- A cross wall in the open-topped steel hull of a tracked carrier. It stops the side walls from rolling inwards under the tracks' load.
- It stands on the floor between flat side walls 500 mm apart. A weld runs along each corner of floor and wall.
- Each track can push up with 13.8 kN, 95 mm outboard of its wall.
- Heights from the floor's upper face: a cable duct runs along the right wall with its underside at 164 mm; a 25 mm high battery stop touches the partition's front face.
- The rear face carries a small relay on two M4 screws, 54 mm apart about the hull's middle and 132 mm up.
- Dry and dusty inside; 60 a year.

A track's push acts outboard of the wall, so it bends the hull's cross-section with 13.8 kN × 95 mm = 1.3 kN m. A plate on edge resists that well. At 4 mm thick and 161 mm high it would see 76 MPa even if it worked alone, so plain S235 is enough.

The height is as much as the duct allows, with 3 mm left under it. The width fills the 500 mm between the walls, for welding to both and to the floor. The partition is set on the floor first, and the walls are then pushed against its ends. The two lower corners are cut off by 8 mm to clear the welds between floor and walls.

The blank is laser-cut and stays flat. The relay's two holes are tapped M4 straight into the sheet, so no nuts are needed on the battery side.

The part in build123d (millimetres):

```python
"""Hull partition. Props the sides against the tracks' load, behind the batteries. y is up, with the floor's upper face at y = 84; z points to the rear."""

from build123d import *

SIDES = (-1, 1)  # left, right
HULL_T, SIDE_T = 4, 5
HULL_HALF = 255
FLOOR_Z = 80
WALL_Y = HULL_HALF - SIDE_T
FLOOR_TOP = FLOOR_Z + HULL_T
PARTITION_TOP = 245
RELAY_Z = 216
RELAY_SCREWS = (54, 0)


def grid(spacing, centre=(0, 0)):
    """The corners of a rectangle; a spacing of 0 gives a pair."""
    return sorted({(centre[0] + i * spacing[0] / 2, centre[1] + j * spacing[1] / 2) for i in SIDES for j in SIDES})


RELAY_HOLES = grid(RELAY_SCREWS, (0, RELAY_Z))

with BuildPart() as partition:
    with BuildSketch():
        with Locations((0, FLOOR_TOP)):
            Rectangle(2 * WALL_Y, PARTITION_TOP - FLOOR_TOP, align=(Align.CENTER, Align.MIN))
        chamfer(vertices().group_by(Axis.Y)[0], 8)
    extrude(amount=HULL_T)
    with Locations(*RELAY_HOLES):
        Hole(4 / 2)

result = partition.part
```
